The knife jaw of our felling shear is a fork: knife above, your plate below, with the other jaw's blade passing between them. Your plate gives the jaw its lower bearing and sweeps just over the ground.

Datum is the pivot, x towards the tree, y sideways, jaw open.

- **Pivot:** a hardened bush, 68 mm outside and 20 mm long, between washers 90 mm across. It takes about 36 kN.
- **Spacer block:** welded on top, 36 mm wide, reaching 14 mm past two 12 mm jig pins at (−11, −124) and (46, −216).
- **Stem:** up to 230 mm thick. When the jaw has shut, its centre is at (155, −118) on your plate, and the plate must not touch it.

Stones, stumps and frozen soil are daily company. 150 a year.

A plate that scrapes over stones should be hard, so I use 450 HB wear steel, 20 mm thick to match the bush. It is laser-cut, and the parts round the jig holes need preheating before the block is welded on.

The stem sets the inner edge: an arc of 120 mm radius about its centre, which clears a 230 mm stem by 5 mm all round. That makes the plate a C. The arm is about 30 mm wide halfway round and thins to a 16 mm tip, since no cutting force goes out there.

The force runs from the pivot to the block. The neck between them is about 80 mm wide, and 36 kN on a lever of some 110 mm makes roughly 190 MPa.

Round the pivot a 62 mm radius covers the washers. Round the jig holes 32 mm leaves 14 mm along the block's outer side for its weld, and 9 mm at its outer corners; on the stem's side the arc leaves 6 mm at the narrowest. The bush seat is bored after welding, in line with the knife's.

The part in build123d (millimetres):

```python
"""Hoop."""

from functools import cache
from math import acos, atan2, cos, degrees, dist, radians, sin
from build123d import *

def polar(radius, angle, about=(0, 0)):
    return about[0] + radius * cos(radians(angle)), about[1] + radius * sin(radians(angle))


def heading(a, b):
    return degrees(atan2(b[1] - a[1], b[0] - a[0]))


CUTTER_BUSH = 68
JAW_T = 20
CUT_CENTRE = (155, -118)
CARRIER_R = (120, 168)
JAW_SPOTS = [(-11, -124), (46, -216)]
JIG_HOLE = 12
HOOP = [(0, 0, 62), (*JAW_SPOTS[0], 32), (*JAW_SPOTS[1], 32), (150, -126, 142), (294, -138, 8), (*CUT_CENTRE, -CARRIER_R[0])]


def outline(rounds):
    """A face inside straight lines that touch each corner or round in turn."""
    rounds = [(p[:2], p[2] if len(p) > 2 else 0) for p in rounds]
    sides = [heading(a, b) - degrees(acos((ra - rb) / dist(a, b))) for (a, ra), (b, rb) in zip(rounds, rounds[1:] + rounds[:1])]
    with BuildSketch() as sketch:
        with BuildLine():
            for i, (centre, r) in enumerate(rounds):
                following, next_r = rounds[(i + 1) % len(rounds)]
                sweep = (sides[i] - sides[i - 1]) % 360 - 360 * (r < 0)
                if r:
                    ThreePointArc(*[polar(r, sides[i - 1] + sweep * part, centre) for part in (0, 0.5, 1)])
                Line(polar(r, sides[i], centre), polar(next_r, sides[i], following))
        make_face()
    return sketch.sketch


def cut_holes(holes):
    for centre, d in holes:
        with Locations(centre):
            Circle(d / 2, mode=Mode.SUBTRACT)


def plate(rounds, t, holes=(), windows=()):
    with BuildPart() as part:
        with BuildSketch():
            add(outline(rounds))
            cut_holes(holes)
            for window in windows:
                add(outline(window), mode=Mode.SUBTRACT)
        extrude(amount=t)
    return part.part


JIG_HOLES = [(at, JIG_HOLE) for at in JAW_SPOTS]


@cache
def make_hoop(): return plate(HOOP, JAW_T, [((0, 0), CUTTER_BUSH), *JIG_HOLES])


result = make_hoop()
```
